- Holds the end of the rope that locks a jointed arm, and the end of a coil spring that surrounds the rope.
- Datum: a flat seat in the arm's head. In front of it is a 6.8 mm hole, 7.8 mm long; behind it, a 13 mm bore.
- A gripper's bore crosses 13.5 mm behind the seat. Stay clear of it.
- Rope: 3 mm stainless, 7 x 7 x 7. Pull 1.2 kN, up to 2.4 kN from a hard hand; every end is proof-pulled to 2.5 kN.
- Coil: 6.4 mm outside, 1.1 mm wire, 1.5 mm pitch when stretched, about 43 N. It must not unscrew when the arm's joints are turned.
- Permanent fixing is acceptable.
- Needed: 1200 a year.

A rope end that is proof-pulled to 2.5 kN has to be gripped all round, so the anchor is a button turned from 304 bar, drilled, and swaged onto the rope. Its shape here is as pressed.

The button is 13 mm long, which leaves 0.5 mm to the gripper's bore. At 2.4 kN the grip along the rope is 2400 / (π × 2.4 × 13) = 24 MPa. At 9.4 mm across, it bears on the seat outside the 6.8 mm hole with 33 mm², so 73 MPa at that pull.

In front is a nose 5 mm across and 5 mm long, which stays inside the hole and has room for three turns of the coil. The coil screws onto a helix of 1.5 mm pitch. Its root is 4.35 mm, and the coil's bore is 6.4 − 2 × 1.1 = 4.2 mm. That 0.15 mm of interference makes the end turns wrap tighter when something tries to unscrew them.

The model, in build123d:

```python
"""Rope anchor. The nose's tip lies on z = 0 and the head's seat on z = 5; z points to the gripper's bore."""

import math
from build123d import *

COIL_D = 6.4
COIL_WIRE = 1.1
COIL_PITCH = 1.5  # as stretched; the turns nearly close inside each bend, where the rope lies
COIL_END_TURNS = 3
ROPE_HOLE, SWAGED_HOLE = 3.2, 2.4  # as drilled, and closed on the rope
NOSE_D, NOSE_L = 5, 5
NOSE_NECK, NOSE_RELIEF = 4.1, 1.6
NOSE_GROOVE, NOSE_FLANK = 0.65, 30  # floor and flanks of the helix that the coil's end turns screw into
NOSE_GRIP = 0.15  # over the coil's bore (+-0.1): the end turns wrap tight when a turning joint would unscrew them
NOSE_ROOT = COIL_D - 2 * COIL_WIRE + NOSE_GRIP
ANCHOR_D, ANCHOR_L = 9.4, 13  # a thick button behind the head's seat
ON_BASE = (Align.CENTER, Align.CENTER, Align.MIN)


def tan(degrees):
    return math.tan(math.radians(degrees))


NOSE = [(NOSE_NECK / 2, 0), (NOSE_D / 2, (NOSE_D - NOSE_NECK) / 2), (NOSE_D / 2, NOSE_L - NOSE_RELIEF), (NOSE_NECK / 2, NOSE_L - NOSE_RELIEF), (NOSE_NECK / 2, NOSE_L)]


def nose_groove():
    """One turn of the helix."""
    root, out = NOSE_ROOT / 2, NOSE_D / 2 + 0.1
    floor, mouth = NOSE_GROOVE / 2, NOSE_GROOVE / 2 + (out - root) * tan(NOSE_FLANK)
    with BuildPart() as groove:
        with BuildLine() as path:
            Helix(COIL_PITCH, COIL_PITCH, root)
        with BuildSketch(Plane.XZ):
            Polygon((root, -floor), (out, -mouth), (out, mouth), (root, floor), align=None)
        sweep(path=path.line, is_frenet=True)
    return groove.part


def rope_end(outline, hole, grip):
    """A fitting with that outline behind its nose; the rope's hole has this size over the length that grips."""
    with BuildPart() as part:
        with BuildSketch(Plane.XZ):
            Polygon((0, 0), *NOSE, *outline, (0, outline[-1][1]), align=None)
        revolve(axis=Axis.Z)
        with Locations(*[(0, 0, k * COIL_PITCH) for k in range(-1, COIL_END_TURNS)]):
            add(nose_groove(), mode=Mode.SUBTRACT)
        Cylinder(ROPE_HOLE / 2, NOSE_L, align=ON_BASE, mode=Mode.SUBTRACT)
        Cylinder(hole / 2, NOSE_L + grip, align=ON_BASE, mode=Mode.SUBTRACT)
    return part.part


button = ANCHOR_D
hole = SWAGED_HOLE
length = ANCHOR_L

end = NOSE_L + length

result = rope_end([(button / 2, NOSE_L), (button / 2, end)], hole, length)
```
